Two taper roller bearings, back to back, carry a driven wheel. A part between their inner rings must set the bearings' play, so that the shaft nut can be tightened hard without loading the rollers.

- Shaft: 39.98 mm in diameter where the part sits.
- Inner rings: their facing ends are 34 mm apart, nominally. Each end is 50.5 mm across outside.
- The roller cages start 1 mm back from those ends and must not be touched.
- The nut clamps with up to 60 kN.
- The part turns with the shaft, in grease, behind a seal.
- Final length is matched to the bearings at assembly.
- Annual need: 160.

Length is the whole function here, so the part is a plain sleeve with two good faces. I turn it from C45 bar and grind the ends parallel, to the length that gives the play.

The 40.2 mm bore slides over the shaft with 0.22 mm of clearance. The outside is 50 mm, just inside the rings' 50.5 mm, so it backs up nearly the full ring and stays off the cages. Chamfers of 0.5 mm keep burrs off the faces.

The wall has 694 mm² of section: 60,000 / 694 = 86 MPa. That shortens the 34 mm sleeve by about 0.014 mm, which the grinder must add to the length. It runs in grease, so it needs no coating, which would also spoil the ground length.

The model, in CadQuery:

```python
"""Bearing spacer. Ground to length for the bearings' play, so that the nut clamps hub, cones and spacer hard against the shaft's collar."""

import cadquery as cq

BEARING_D = 40
SEAL_D = 50
CONE_W = 18
INNER_CONE, OUTER_CONE = 22, 92

result = (
    cq.Workplane("XY", origin=(0, 0, INNER_CONE + CONE_W))
    .circle(SEAL_D / 2)
    .circle((BEARING_D + 0.2) / 2)
    .extrude(OUTER_CONE - INNER_CONE - 2 * CONE_W)
    .edges("%CIRCLE")
    .chamfer(0.5)
)
```
